Each front castor of a glass lifting cart has to be bolted under a cross beam of steel tube, 80 mm wide and 50 mm high, whose end lies 55 mm outboard of the castor's centre. The castor has a top plate of 140 × 110 mm with four holes for M10 bolts, 105 mm apart across the beam and 80 mm along it, and it must be replaceable with spanners. With all the weight on the front pair, each castor pushes up with 3.6 kN; 300 mounts are needed a year.

The castor's bolts can't pass through the beam: their rows lie 105 mm apart one way and 80 mm the other, and the beam is only 80 mm wide. So a flat plate is welded under the beam and stands out on both sides.

It copies the castor's outline, 140 × 110 mm, with the long side across the beam. The hole rows then lie 52.5 mm from the beam's middle, 12.5 mm outside its walls. An M10 lock nut measures about 9.2 mm from centre to corner, so it turns beside the beam with 3 mm to spare. Outboard, the plate ends flush with the tube.

Ten millimetres is ample, because the wheel load hardly bends the overhangs: the castor's own plate lies flat against this one, and even with the wheel 45 mm off centre the load falls only 5 mm outside the beam's wall. The spare thickness is for kerbs and knocks. Holes are 11 mm and corners have a 10 mm radius. Outline and holes are laser-cut from S235 in one pass.

The model, in build123d:

```python
"""Castor plate."""

from build123d import *

CASTOR_PLATE = (110, 140)
CASTOR_HOLES = (80, 105)
CASTOR_PLATE_T = 10
CLEAR = {3: 3.4, 4: 4.5, 5: 5.5, 6: 6.6, 8: 9, 10: 11, 12: 13.5}
SIDES = (-1, 1)
CUT = Mode.SUBTRACT


def grid(across, along):
    return [(i * across / 2, j * along / 2) for i in SIDES for j in SIDES]


def circles(d, centres):
    with Locations(*centres):
        Circle(d / 2, mode=CUT)


with BuildPart() as plate:
    with BuildSketch():
        RectangleRounded(*CASTOR_PLATE, 10)
        circles(CLEAR[10], grid(*CASTOR_HOLES))
    extrude(amount=CASTOR_PLATE_T)

result = plate.part
```
